The tool carriage of a paddy robot rises and falls between two uprights. This is the left one, 50 a year.

Datum: the lower guide roller's centre at its normal working height, on the upright's inboard face; x aft, z up, s along the travel, which leans 6 degrees aft.
- Two rollers, 22.6 mm across and 62 apart along s, travel 38 down and 65 up. Their 27 mm flanges run outboard and leave 4.5 mm for the upright's thickness.
- Rail below: top face at z -62, 20 mm wide, centred 15 mm outboard, with a slot for M5 nuts.
- At the top of travel a 5 mm parking pin enters 20.5 mm aft of the roller line, at s 96.
- An end stop is held by an M3 screw at s 147.5. It keys into the slot's round upper end, whose centre lies at s 131, 4 mm past the upper roller's highest place.
- A side roller runs on the inboard face, 21 to 27 mm ahead of the roller line, from s 36 to 139.
- Side load 30 N at the upper roller, at the top of travel.
- Wet, muddy, outdoors.

The rollers want a straight, smooth slot, which a laser cuts in one pass with the outline and the pin's hole. One fold then makes the foot. But the slot's lower end comes within 5 mm of the bend, where 4 mm sheet wants about 10, or the fold pulls the edge out of shape. So the laser stops the slot 10 mm short, about 15 mm above the bend, and its end is milled to the drawn shape after folding, from the inboard face, where the foot is out of the cutter's way. The model is the finished part, so the order carries a note of the shorter laser cut. 5052 takes the bend and resists water; it is tumbled and anodised.

The slot is 23 mm wide for 22.6 mm rollers, and its lower end is the carriage's bottom stop. The web is 4 mm thick, inside the 4.5 mm that the flanges leave. It tapers from about 96 mm at the foot to 60 at the top.

The side load governs: 30 N about 180 mm above the bend is 5.4 N m. Near the slot's foot some 50 mm of metal remains beside the slot and the long window, with a section modulus of 133 mm³. That gives about 40 MPa, far below yield.

The foot turns outboard over the rail with a 4 mm inside radius and ends flush with the rail's edge. Two M5 holes, 66 mm apart, are drilled in a jig after folding, so the bend's error doesn't shift them. The pin's hole is 6 mm, for an easy catch.

CAD program (OpenSCAD, mm):

```openscad
// Left upright.

$fn = 96;

eps = 0.01;

CLEAR_3 = 3.4;  // clearance holes
CLEAR_5 = 5.5;
DECK_Z = 105;
RAIL = 20;
RAIL_Y = 260;
RAIL_TOP = DECK_Z + RAIL;
SLANT = 6;
STUD_Z = 187;
STUD_PITCH = 62;
LIFT_RANGE = [-38, 65];
UPRIGHT_Y = 245;
UPRIGHT_T = 4;
UPRIGHT_BEND = 4;
UPRIGHT_HALF = 30;
UPRIGHT_TOP = 153;
UPRIGHT_HEEL = 60;
UPRIGHT_SCREWS = [-20, 46];
SLOT_W = 23;
SLOT_TOP = STUD_PITCH + LIFT_RANGE[1] + 4;
STOP_S = 147.5;
RUNNER_D = 22.6;
PLUNGER_AT = [20.5, 31];
PARK_HOLE = 6;

// [x, z] of a point in a frame that is turned about y.
function tilted(a, b, angle) = [a * cos(angle) + b * sin(angle), b * cos(angle) - a * sin(angle)];

function slant(a, s) = tilted(a, s, SLANT);

function arc(centre, r, from, to, steps = 24) =
    [for (i = [0 : steps]) let (t = from + (to - from) * i / steps) centre + r * [cos(t), sin(t)]];

UPRIGHT_KNEE = RAIL_TOP + UPRIGHT_T + UPRIGHT_BEND - STUD_Z;
UPRIGHT_TOE = (UPRIGHT_KNEE - slant(-UPRIGHT_HALF, 0)[1]) * tan(SLANT) + slant(-UPRIGHT_HALF, 0)[0];
UPRIGHT_FOOT = RAIL_Y + RAIL / 2;

base = RAIL_TOP - STUD_Z;
inner = UPRIGHT_Y + UPRIGHT_T;

module rounded(r) {
    offset(r = r) offset(delta = -r) children();
}

// Front view, in x and z: the web, and straight down from its knee the folded foot.
module upright_web() {
    difference() {
        hull() {
            rounded(7)
                polygon([
                    [UPRIGHT_TOE, UPRIGHT_KNEE],
                    [UPRIGHT_HEEL, UPRIGHT_KNEE],
                    slant(UPRIGHT_HALF, UPRIGHT_TOP),
                    slant(-UPRIGHT_HALF, UPRIGHT_TOP)
                ]);
            translate([UPRIGHT_TOE, base - eps])
                square([UPRIGHT_HEEL - UPRIGHT_TOE, UPRIGHT_KNEE - base + eps]);
        }
        // finished slot: its lowest 10 mm are milled after folding
        hull()
            for (s = [LIFT_RANGE[0] - (RUNNER_D - SLOT_W) / 2, SLOT_TOP])
                translate(slant(0, s)) circle(d = SLOT_W);
        rounded(2) polygon([[24, -42], [44, -42], [36, 62]]);
        translate(slant(0, STOP_S)) circle(d = CLEAR_3);
        translate(slant(PLUNGER_AT[0], PLUNGER_AT[1] + LIFT_RANGE[1])) circle(d = PARK_HOLE);
    }
}

// Side view of the bent sheet, in y and z.
module upright_fold() {
    centre = [inner + UPRIGHT_BEND, UPRIGHT_KNEE];
    top = UPRIGHT_TOP + UPRIGHT_HALF;
    polygon(concat(
        [[UPRIGHT_Y, top]],
        arc(centre, UPRIGHT_BEND + UPRIGHT_T, 180, 270),
        [[UPRIGHT_FOOT, base], [UPRIGHT_FOOT, base + UPRIGHT_T]],
        arc(centre, UPRIGHT_BEND, 270, 180),
        [[inner, top]]
    ));
}

// The right one, mirrored below. x and z from the lower roller's centre, y from the robot's middle:
// the inboard face lies at y = 245, and at -245 on the left one.
module right_upright() {
    difference() {
        intersection() {
            translate([UPRIGHT_TOE - eps, 0, 0])
                rotate([90, 0, 90])
                    linear_extrude(UPRIGHT_HEEL - UPRIGHT_TOE + 2 * eps)
                        upright_fold();
            translate([0, UPRIGHT_FOOT + eps, 0])
                rotate([90, 0, 0])
                    linear_extrude(UPRIGHT_FOOT - UPRIGHT_Y + 2 * eps)
                        upright_web();
        }
        for (x = UPRIGHT_SCREWS)
            translate([x, RAIL_Y, base - eps])
                cylinder(d = CLEAR_5, h = UPRIGHT_T + 2 * eps);
    }
}

mirror([0, 1, 0]) right_upright();
```
